Two of these uprights carry a robot's three shelves, each loaded with 5 kg. Sizes are back and up from the middle of the foot's edge, 100 mm long, to which the part is welded. Each shelf's rail has two M4 threads 44 mm apart, centred at -4 / 44, 16 / 240 and 36 / 436 mm. A lamp's lead with its plug crosses at 4 / 27 mm. An outer cover lies against the part from 20 to 445 mm up. It leans back 20 mm in 196, is 96 mm wide, widens between 302 and 374 mm to 196, and has two screws on its middle line, 102 and 290 mm up. Someone may lean on the rack's top with 100 N sideways, which both uprights share. 200 a year.

Leaning sets the thickness. Each upright takes 50 N at 451 mm, or 22,500 N mm at its foot, where a notch for the lamp's lead leaves 56 mm of width. In 6.35 mm plate that is 22,500 / 376 = 60 MPa; in 4.76 mm it would be 107, above the 90 or so that aluminium 5052-H32 keeps beside a weld. The goods themselves add little.

The outline follows the cover 2 mm outside its rim: 100 mm wide below, 200 above, leaning back with the shelves and ending at 451 mm. The corners between the widths are rounded to 40 mm. The notch is 44 mm wide and 32 high, so the plug passes through too. A window is cut in the wide upper part, below the top rail's screws.

It is a flat piece, so laser cutting makes all of it except the eight 4.5 mm holes, which are drilled. Both uprights are the same. Powder coating follows once the frame is welded.

The model, in CadQuery:

```python
"""Rack side. Flat: x runs back and y up, and the middle of the foot's edge is at (-254, 378)."""

import cadquery as cq

CLEAR = {3: 3.4, 4: 4.5, 5: 5.5, 6: 6.6, 8: 9}  # clearance holes, ISO 273
THICK = 6.35
FOOT_Y = -254
FOOT_TOP = 378
SIDE_W = 100
SIDE_TOP_W = 200
SIDE_KNEE = (680, 752)
SHELF_Z = 436
SHELF_PITCH = 196
SHELF_Y = -342
SHELF_STEP = 20
RACK_TOP = SHELF_Z + 2 * SHELF_PITCH + 1
RAIL = (28, 168, 24)
RAIL_SCREWS = 44
RAIL_SCREW_Z = -14
COVER_BLOCK_Z = (480, 668)


def rounded(points, radius):
    """A polygon with round corners, as thick as the side."""
    return cq.Workplane("XY").polyline(points).close().extrude(THICK).edges("|Z").fillet(radius)


def rack_y(z):
    """The middle of the rack's sides, which lean back as the shelves step."""
    return FOOT_Y + (z - FOOT_TOP) * SHELF_STEP / SHELF_PITCH


def side_corners(low, high):
    rows = ((low, SIDE_W), (SIDE_KNEE[0], SIDE_W), (SIDE_KNEE[1], SIDE_TOP_W), (high, SIDE_TOP_W))
    return [*((rack_y(z) + w / 2, z) for z, w in rows), *((rack_y(z) - w / 2, z) for z, w in rows[::-1])]


def shelf_middles():
    """The middle of each shelf's rim."""
    return [(SHELF_Y + RAIL[1] / 2 + k * SHELF_STEP, SHELF_Z + k * SHELF_PITCH) for k in range(3)]


def rail_screws():
    return [(y + t * RAIL_SCREWS / 2, z + RAIL_SCREW_Z) for y, z in shelf_middles() for t in (1, -1)]


side = cq.Workplane("XY").polyline(side_corners(FOOT_TOP, RACK_TOP)).close().extrude(THICK)
side = side.edges("|Z").filter(lambda e: FOOT_TOP + 1 < e.Center().y < RACK_TOP - 1).fillet(40)
side = side.edges("|Z").edges(">Y").fillet(8)

notch = cq.Workplane("XY").center(FOOT_Y + 6, FOOT_TOP).rect(44, 64).extrude(THICK).edges("|Z").fillet(8)
window = rounded([(rack_y(z) + s * half, z) for s, rows in ((1, ((692, 26), (756, 70), (798, 70))), (-1, ((798, 70), (756, 70), (692, 26)))) for z, half in rows], 10)

result = (
    side.cut(notch)
    .cut(window)
    .faces(">Z")
    .workplane(origin=(0, 0, 0))
    .pushPoints([*rail_screws(), *((rack_y(z), z) for z in COVER_BLOCK_Z)])
    .hole(CLEAR[4])
)
```
